In a watch hand remover, a spring shuts the jaws by pushing a small disc down onto two links. This note covers the disc.

It slides on a 2.9 mm steel stem. A brass tube, 3.9 mm outside and 3.0 mm inside, presses on its upper face with 11 to 15 N. Under it stand two hardened, nickel-plated links, 0.8 mm thick, one on each side. Each touches the disc with a corner of 1.5 mm radius. As the links swing, the contact slides between 4.0 and 4.2 mm from the axis, and lifts the disc 0.8 mm.

Nobody will oil this contact. The tube's lower end is 2.5 mm above the links' corners at rest. We make 5,000 tools a year, with one disc in each.

The contact slides under load without oil, so the disc is acetal, which runs dry on plated steel. It is turned and drilled from rod; the shape is too simple to need a mould.

The lower face has to be flat wherever the links touch, out to 4.2 mm from the axis. With a diameter of 9.2 mm and a 0.3 mm edge radius, it is flat to 4.3 mm.

The thickness is 2.5 mm, to fill the space under the tube. Each link pushes with up to 7.5 N at 4.2 mm from the axis, and half the tube's ring answers at about 1.1 mm, which makes 23 Nmm. Across the bore the section is 4.8 mm wide at its narrow top, so bending is about 23 / (4.8 × 2.5² / 6) = 4.6 N/mm², which is light for acetal. Above a 1 mm rim the disc tapers to 7.8 mm. The bore is 3.0 mm, free on the stem.

CAD program (FreeCAD, mm):

```python
"""Pressure disc."""

import FreeCAD as App
import Part
from FreeCAD import Vector

SLEEVE_BORE = 3
DISC_D, DISC_TOP_D, DISC_T, DISC_RIM, DISC_EDGE_R = 9.2, 7.8, 2.5, 1, 0.3

X_AXIS = Vector(1, 0, 0)

rim = [(0, DISC_D / 2), (DISC_RIM, DISC_D / 2), (DISC_T, DISC_TOP_D / 2)]

points = [Vector(x, y, 0) for x, y in [(0, 0), *rim, (DISC_T, 0), (0, 0)]]
profile = Part.Face(Part.makePolygon(points))
disc = profile.revolve(Vector(0, 0, 0), X_AXIS, 360)

circles = [e for e in disc.Edges if isinstance(e.Curve, Part.Circle)]
disc = disc.makeFillet(DISC_EDGE_R, circles)

bore = Part.makeCylinder(SLEEVE_BORE / 2, DISC_T + 2, Vector(-1, 0, 0), X_AXIS)
disc = disc.cut(bore)

result = disc
Part.show(result)
```
